A router table, 3400 mm long, is decked with lengthwise strips that hold clamps. This is the outermost strip, one on each side.

Datum: centre line of its clamping slot.

- Slot for M10 T-bolts: 12 mm opening, 22 mm room beneath. A clamp pulls up with 1.5 kN.
- Table edge: 35 mm outward. Next strip: its edge is 57.7 mm inward.
- Six supports under it, at 668 mm pitch, the first 30 mm from the front, each tapped M5 on the slot's centre line.
- Nothing may stand up in the slot's floor, as bolts slide along it.
- An 8 mm plastic facing is glued on top, flush with the slot's sides.
- Deck height under the facing: at most 20 mm.
- Must fit either side of the table.

80 a year.

A constant section 3400 mm long with an undercut slot is a natural extrusion. In 6063-T6 it needs only sawing, drilling and painting. The yearly need is 272 m, a short run for a die, but milling the undercut over that length would cost time on every piece.

The strip is 92.3 mm wide: 35 outward and 57.3 inward, which leaves a 0.4 mm gap to its neighbour. Its height is 17 mm, made of a 5 mm floor, a 9 mm room and 3 mm lips. Each lip takes 750 N about 3 mm from its root. Over a 20 mm bolt head that is 6 x 750 x 3 / (20 x 3²) = 75 MPa.

A hollow chamber with 3 mm walls on either side of the slot saves metal.

Six countersunk M5 screws go through the slot's floor. Their heads are 3.1 mm deep in 5 mm, so they lie flush. The holes lie evenly about the middle of the length, so the strip turns round for the other side.

The model, in FreeCAD:

```python
"""Edge slat."""

import FreeCAD as App
import Part
from FreeCAD import Vector

Z = Vector(0, 0, 1)
SIDES = (-1, 1)


def row(count, pitch, middle=0):
    return [middle + (k - (count - 1) / 2) * pitch for k in range(count)]


CLEAR = {4: 4.5, 5: 5.5, 6: 6.6, 8: 9, 10: 11, 12: 13.5}  # clearance holes
FLUSH_HEAD = 2.24  # ISO 10642: a countersunk head's diameter, in screw diameters
TABLE_W = 2140
TABLE_L = 3400
SLOTS, SLOT_PITCH, SLOT, SLOT_WIDE = 19, 115, 12, 22  # T-slots for M10 bolts
SLAT_H = 17
SLAT_WALL = 3
SLOT_FLOOR = 5
SLAT_GAP = 0.4
EDGE_X = (SLOTS - 1) * SLOT_PITCH / 2  # the outermost slot
EDGE_W, SLAT_HALF = TABLE_W / 2 - EDGE_X, (SLOT_PITCH - SLAT_GAP) / 2
SLAT_ROWS = row(6, 668)  # from the middle of the table


def holes(points, out, d, depth):
    """Holes in a face which looks along out; a tapped hole has its thread's diameter."""
    return [Part.makeCylinder(d / 2, depth, p, -out) for p in points]


def countersinks(points, out, m, depth, bore=None):
    heads = [Part.makeCone(FLUSH_HEAD * m / 2, m / 2, (FLUSH_HEAD - 1) * m / 2, p, -out) for p in points]
    return holes(points, out, bore or CLEAR[m], depth) + heads


reach = EDGE_W

flank = [(SLOT / 2, SLAT_H), (SLOT / 2, SLAT_H - SLAT_WALL), (SLOT_WIDE / 2, SLAT_H - SLAT_WALL), (SLOT_WIDE / 2, SLOT_FLOOR)]
outline = [(-SLAT_HALF, SLAT_H), (-SLAT_HALF, 0), (reach, 0), (reach, SLAT_H), *flank, *[(-y, z) for y, z in flank[::-1]]]
profile = Part.makePolygon([Vector(-TABLE_L / 2, y, z) for y, z in outline + outline[:1]])
part = Part.Face(profile).extrude(Vector(TABLE_L, 0, 0))

for side, edge in zip(SIDES, (SLAT_HALF, reach)):
    width = edge - SLOT_WIDE / 2 - 2 * SLAT_WALL
    middle = side * (edge + SLOT_WIDE / 2) / 2
    part = part.cut(Part.makeBox(TABLE_L, width, SLAT_H - 2 * SLAT_WALL, Vector(-TABLE_L / 2, middle - width / 2, SLAT_WALL)))

for tool in countersinks([Vector(x, 0, SLOT_FLOOR) for x in SLAT_ROWS], Z, 5, SLOT_FLOOR):
    part = part.cut(tool)

result = part.removeSplitter()
Part.show(result)
```
